A ball screw's fixed bearing sits in this upright, which also stops the carriage at the end of filling. Datum: the screw axis and the stop plane, from which "out" points away from the carriage.

- Bearing F695: 13 mm outside, 4 mm wide, flange 15 x 1 mm at its outer end. Its inner face lies in the stop plane. It must slip in by hand from outside.
- Retainer: spigot 15.1 mm across that presses the flange 4 mm out. Its disc lies 5.1 mm out, held by two M2 screws, 9.75 mm above and below the axis, whose tips end 2.1 mm out from the stop plane.
- Top plate 28.5 mm above the axis: M3 screws at ±10 mm, 2 mm dowels at ±16. Bottom plate 21.5 mm below: M3 at ±10, dowel at 0. All lie 2.5 mm out; the screws reach 5 mm into the edges, the dowels 3 mm.
- Host screws pass at ±24 mm.
- Loads: 60 N outward in work; 442 N at a stall, from four screw heads 10.5 mm off the axis.
- 500 a year.

Bearing seat and edges must agree, since the edges set the screw's height. Both are milled in one set-up from 6061-T6 plate, then anodised.

The plate is 5 mm thick. The 4 mm bearing then lies flush inside and 1 mm sunk outside, and the retainer's disc stands 0.1 mm clear, so its screws really squeeze the flange. The seat is 13.01 mm once anodised, a slip fit; it is milled about 0.01 mm wider, since the coat narrows it. A recess 15.2 mm wide and 2 mm deep takes flange and spigot.

At a stall the screw heads press on the inner face while the bearing's flange pulls on the recess floor, so the 442 N closes inside this plate. The M2 threads are blind, drilled 4.2 mm deep, which keeps the inner face whole.

The edge threads are M3, 7 mm deep, with 1 mm of wall on each side. A width of 42 mm covers the dowels and stays clear of the host's screws.

The model, in CadQuery:

```python
"""End plate. The origin is on the screw axis, in the outer face; x points in, so the stop plane is at x = 5."""

import math
import cadquery as cq

EDGE_BREAK = 0.3
LEAD_IN = 0.3
DRILL_ANGLE = 140
M2 = 2
M2_PITCH = 0.4
M3 = 3
M3_PITCH = 0.5
TAP_RUN_OUT = 1.5                                        # drilled below a blind thread
DOWEL_SLIP_D = 2.02
DOWEL_DRILL, DOWEL_REAM_DEPTH, DOWEL_DRILL_DEPTH = 1.8, 3.2, 3.8
PLATE_T = 5
BOX_W = 42
UPRIGHT_H = 50
FRAME_SCREW_Y, FRAME_DOWEL_Y, FRAME_TAP_DEPTH = 10, 16, 7
SCREW_RISE = 21.5                                        # screw axis over the bottom plate
BEARING_W = 4
BEARING_FLANGE_D = 15
BEARING_FLANGE_T = 1
BEARING_SEAT_D = 13.01
BEARING_SINK = PLATE_T - BEARING_W                       # under the outer face, which leaves it flush inside
RECESS_D, RECESS_DEPTH = BEARING_FLANGE_D + 0.2, BEARING_SINK + BEARING_FLANGE_T
RETAINER_PCD = 19.5
RETAINER_TAP_DEPTH, RETAINER_DRILL_DEPTH = 3.5, 4.2

RETAINER_HOLES = [(side * RETAINER_PCD / 2, 0) for side in (-1, 1)]


def point_length(d):
    return d / 2 / math.tan(math.radians(DRILL_ANGLE / 2))


def stepped_hole(d, depth, drill, drill_depth):
    """The space of a chamfered hole with a drilled hole below it, down from the origin."""
    return (
        cq.Workplane("XZ")
        .polyline([
            (0, 0),
            (d / 2 + LEAD_IN, 0),
            (d / 2, -LEAD_IN),
            (d / 2, -depth),
            (drill / 2, -depth),
            (drill / 2, -drill_depth),
            (0, -drill_depth - point_length(drill)),
        ])
        .close()
        .revolve(360, (0, 0), (0, 1))
        .val()
    )


def upright_blank():
    """The plate with its edge holes, before the bearing's seat is cut; the origin is on the screw axis."""
    tapped_hole = stepped_hole(M3, FRAME_TAP_DEPTH, M3 - M3_PITCH, FRAME_TAP_DEPTH + TAP_RUN_OUT)
    dowel_hole = stepped_hole(DOWEL_SLIP_D, DOWEL_REAM_DEPTH, DOWEL_DRILL, DOWEL_DRILL_DEPTH)
    top = cq.Workplane("XY", origin=(PLATE_T / 2, 0, UPRIGHT_H - SCREW_RISE))
    bottom = cq.Workplane("YX", origin=(PLATE_T / 2, 0, -SCREW_RISE))
    return (
        cq.Workplane("YZ")
        .center(0, UPRIGHT_H / 2 - SCREW_RISE)
        .rect(BOX_W, UPRIGHT_H)
        .extrude(PLATE_T)
        .faces("<X or >X")
        .edges()
        .chamfer(EDGE_BREAK)
        .copyWorkplane(top)
        .pushPoints([(0, -FRAME_SCREW_Y), (0, FRAME_SCREW_Y)])
        .cutEach(lambda loc: tapped_hole.moved(loc), True)
        .pushPoints([(0, -FRAME_DOWEL_Y), (0, FRAME_DOWEL_Y)])
        .cutEach(lambda loc: dowel_hole.moved(loc), True)
        .copyWorkplane(bottom)
        .pushPoints([(-FRAME_SCREW_Y, 0), (FRAME_SCREW_Y, 0)])
        .cutEach(lambda loc: tapped_hole.moved(loc), True)
        .pushPoints([(0, 0)])
        .cutEach(lambda loc: dowel_hole.moved(loc), True)
    )


outer_face = cq.Workplane("ZY")
recess_floor = cq.Workplane("ZY", origin=(RECESS_DEPTH, 0, 0))

plate = (
    upright_blank()
    # for the bearing's flange and the retainer's spigot
    .copyWorkplane(outer_face)
    .pushPoints([(0, 0)])
    .cskHole(RECESS_D, RECESS_D + 2 * LEAD_IN, 90, RECESS_DEPTH)
    # seat of the F695 bearing
    .copyWorkplane(recess_floor)
    .pushPoints([(0, 0)])
    .cskHole(BEARING_SEAT_D, BEARING_SEAT_D + 2 * LEAD_IN, 90, PLATE_T)
    .copyWorkplane(outer_face)
    .pushPoints(RETAINER_HOLES)
    .cskHole(M2, M2 + 2 * LEAD_IN, 90, RETAINER_TAP_DEPTH)
    .pushPoints(RETAINER_HOLES)
    .hole(M2 - M2_PITCH, RETAINER_DRILL_DEPTH)
)

result = plate
```
